This plate closes the top of a floor grinder's frame and carries a water tank and an electrical cabinet. x is measured from the centreline, y rearward from the head's pivot.

- Side plates, inner faces at x ±196: they end under the deck as far as y 505 and rise past it from there to y 650.
- Tail horns, 20 mm thick, lie against those faces under the deck, from y 610 to behind its rear edge, and are welded to it.
- Tank, 430 wide, y 320 to 500: M8 studs at x ±170, y 345 and 475; a 22 mm outlet at (−120, 370).
- Cabinet on M8 rubber mounts at (−140, 557), (−140, 692), (160, 607), (140, 692).
- Cable glands hang from the cabinet between x −160 and 131, y 577 and 651. Battery posts below them need access.
- A 5 mm earth strap runs from the cabinet down to a side plate and passes the deck at (−168, 591).
- A 20 mm plug at (−90, 697) is turned by hand.
- Tank 45 kg full, cabinet 25 kg; allow three times for jolts.
- Wet, gritty; 200 a year.

Everything here lies in one plane, so the deck is a single laser-cut plate of S235, 6 mm thick. Even if the tank's threefold weight stood at mid-span, a strip as deep as the tank would see 120 MPa (130,000 / 1,080). At 3 mm it would be four times as much and fail.

In front the plate is 430 mm wide and rests on the side plates under the whole tank. From y 505 it narrows to 392 mm and fits between them. Behind them it rests on the tail horns.

One window, 315 × 81 mm, passes all the glands and the earth strap, and opens the way to the battery posts. Separate holes would give no access. A 60 mm wide notch in the rear edge leaves room for fingers round the plug. Left square from the laser, the edges of notch, window and outline would cut a hand, so they are broken by 0.3 mm on both faces before the plate is welded in. The tank's stud holes are 10.5 mm, to allow for welded studs, and the outlet has a 36 mm hole.

The model, in build123d:

```python
"""Deck. Drawn in the frame's x and y"""

import math
from build123d import *

CLEAR = {3: 3.4, 4: 4.5, 5: 5.5, 6: 6.6, 8: 9, 10: 11, 12: 13.5, 16: 17.5}
EDGE_BREAK = 0.3  # on the cut edges that a hand meets
SIDE_X = 196
DECK_T = 6
REAR_Y = 650
POST_Y = 505
DECK_Y = (315, 720)
DECK_WINDOW, DECK_NOTCH = (-180, 135, 574, 655), 60  # for the glands and over the battery's posts; for the fingers at the rear lamp's plug
TANK_W = 430
TANK_Y = 320
TANK_STUDS = [(x, y) for x in (-170, 170) for y in (25, 155)]
OUTLET_AT = (-120, 50)
CABINET_Y = 512
MOUNTS = [(-140, 45), (-140, 180), (160, 95), (140, 180)]
LAMP_SOCKET = (-90, 185)
LOW = (Align.CENTER, Align.CENTER, Align.MIN)


def rounding(before, corner, after, radius):
    """Start, middle and end of the arc that rounds a corner."""
    u, v = (before - corner).normalized(), (after - corner).normalized()
    half = math.acos(max(-1, min(1, u.dot(v)))) / 2
    return corner + u * (radius / math.tan(half)), corner + (u + v).normalized() * (radius / math.sin(half) - radius), corner + v * (radius / math.tan(half))


def bent_line(points, radii, close=False):
    """Straights and arcs through the points."""
    points = [Vector(p) for p in points]
    runs = [rounding(points[k - 1], p, points[(k + 1) % len(points)], r) if r else (p,) for k, (p, r) in enumerate(zip(points, radii))]
    with BuildLine() as line:
        for k, run in enumerate(runs):
            if len(run) == 3:
                ThreePointArc(*run)
            if (close or k + 1 < len(runs)) and (run[-1] - runs[(k + 1) % len(runs)][0]).length > 1e-6:
                Line(run[-1], runs[(k + 1) % len(runs)][0])
    return line.wire()


def outline(corners, plane=Plane.XY):
    """A face from corners (x, y) or (x, y, radius)."""
    if sum(a[0] * b[1] - b[0] * a[1] for a, b in zip(corners, corners[1:] + corners[:1])) < 0:
        corners = corners[::-1]
    return plane * Face(bent_line([c[:2] for c in corners], [c[2] if len(c) > 2 else 0 for c in corners], close=True))


def rods(places, d, z0, z1, mode=Mode.ADD):
    with Locations(*[(x, y, min(z0, z1)) for x, y in places]):
        Cylinder(d / 2, abs(z1 - z0), align=LOW, mode=mode)


def holes(places, d, z0, z1):
    rods(places, d, z0, z1, Mode.SUBTRACT)


DECK_MOUNTS = [(x, CABINET_Y + y) for x, y in MOUNTS]

half = [(TANK_W / 2, DECK_Y[0], 8), (TANK_W / 2, POST_Y, 2), (SIDE_X, POST_Y), (SIDE_X, REAR_Y), (170, DECK_Y[1], 15)]
x0, x1, y0, y1 = DECK_WINDOW
with BuildPart() as deck:
    extrude(outline(half + [(-x, *rest) for x, *rest in reversed(half)]), amount=DECK_T)
    extrude(outline([(x0, y0, 12), (x1, y0, 12), (x1, y1, 12), (x0, y1, 12)]), amount=DECK_T, mode=Mode.SUBTRACT)
    with BuildSketch():
        with Locations((LAMP_SOCKET[0], DECK_Y[1])):
            RectangleRounded(DECK_NOTCH, 2 * (DECK_Y[1] - CABINET_Y - LAMP_SOCKET[1]) + 40, 12)
    extrude(amount=DECK_T, mode=Mode.SUBTRACT)
    chamfer(deck.edges().group_by(Axis.Z)[0] + deck.edges().group_by(Axis.Z)[-1], EDGE_BREAK)  # outline, window and notch, on both faces
    holes([(x, TANK_Y + y) for x, y in TANK_STUDS], 10.5, 0, DECK_T)
    holes(DECK_MOUNTS, CLEAR[8], 0, DECK_T)
    holes([(OUTLET_AT[0], TANK_Y + OUTLET_AT[1])], 36, 0, DECK_T)

result = deck.part
```
